- Mounted in a pod's door, it presses 26 wafers against their rear stops and keeps them from moving up or down.
- Datum: centre of the door's inner face; x across, y up, z outward.
- Wafers: 300 mm across, 0.775 mm thick, pitch 10 mm, mid planes from y −122.1 to 127.9. With the door shut, their front edges lie at z 7.
- Push: 1 to 5 N on each wafer, at the edge only.
- Room: a bay 120 x 272 mm, centred at y 2.5 and 18.3 mm deep.
- Fixing: 14 round sockets, 4 mm across and 8.5 mm deep, mouths at z 8.9, at x ±51 and y 2.5 ± 0, 40, 80 and 120.
- Wafers may be hot and carry charge. Particles are barred, and so is glue.
- 50,000 a year; a wear part, changed by hand.

Every wafer needs its own spring, because wafers and seats vary. I mould all of them as one piece in conductive PEEK, which takes hot wafers, wears little and holds no local static charge.

Two side rails carry a pair of fingers for each wafer. A finger is 41 mm long, 4 mm wide and 2.1 mm thick. The closed door bends it by about 3.2 mm, so the strain is 3 × 2.1 × 3.2 / (2 × 41²) = 0.6 %. At 4 GPa it pushes with about 1.7 N, or 3.4 N for the pair; this is to be tested.

Each finger ends in a V, 6.4 mm wide at its mouth and 2.5 mm deep, which gathers the wafer's edge and holds its height.

The 14 pegs are hexagonal, 4.2 mm over the corners. Only the corners bite into the 4 mm sockets, so the cushion holds firmly but pulls out by hand. The wafers push it into its seat.

The part in CadQuery (millimetres):

```python
"""Wafer cushion. Two rails, and for each wafer two fingers that end in a V.

Here z 0 is the rails' face towards the wafers, 6.5 outward of the door's inner face.
"""

import cadquery as cq

RIB = 2.4
DATUM = -2  # level in the pod from which the heights of its slots and door are measured
WAFER_T = 0.775
SLOTS = 26
PITCH = 10
SLOT_Z = [DATUM + 44 + PITCH * k for k in range(SLOTS)]
DOOR_Z = DATUM + 166.5
BAY_H = 272
BAY_V = 2.5
FINGER_T = 2.1
FINGER_W = 4
FINGER_X = (5, 46)
VEE_DEPTH = 2.5
VEE_W, CUSHION_RAIL, PEG_D, PEG_L, PEG_PITCH, PEG_BITE = 3, 10, 4, 8, 40, 0.2


def both(points):
    """A half outline and its mirror image, as one loop."""
    return [*points, *[(-x, y) for x, y in reversed(points)]]


PEGS = [(s * (FINGER_X[1] + CUSHION_RAIL / 2), BAY_V + PEG_PITCH * k) for s in (1, -1) for k in range(-3, 4)]

(tip, root), rail = FINGER_X, CUSHION_RAIL
finger = (
    cq.Workplane("YZ", origin=(tip, 0, 0))
    .polyline(both([(0.01, -VEE_DEPTH), (3.2, -2 * VEE_DEPTH), (4, -2 * VEE_DEPTH + 0.8), (FINGER_W / 2, -0.5), (FINGER_W / 2, FINGER_T)]))
    .close()
    .extrude(VEE_W)
    .union(
        cq.Workplane("XY", origin=(tip, 0, 0))
        .box(root - tip, FINGER_W, FINGER_T, centered=(False, True, False))
    )
)
fingers = finger.mirror("YZ", union=True)

part = (
    cq.Workplane("XY", origin=(0, BAY_V, 0))
    .rect(2 * (root + rail), BAY_H - 3)
    .extrude(RIB)
    .edges("|Z")
    .fillet(3)
    .cut(cq.Workplane("XY", origin=(0, BAY_V, 0)).rect(2 * root, BAY_H - 13).extrude(RIB))
)
for z in SLOT_Z:
    part = part.union(fingers.translate((0, z + WAFER_T / 2 - DOOR_Z, 0)))

# the corners bite into round sockets
pegs = cq.Workplane("XY", origin=(0, 0, RIB)).pushPoints(PEGS).polygon(6, PEG_D + PEG_BITE).extrude(PEG_L)
part = part.union(pegs).faces(">Z").edges().chamfer(0.4)

result = part
```
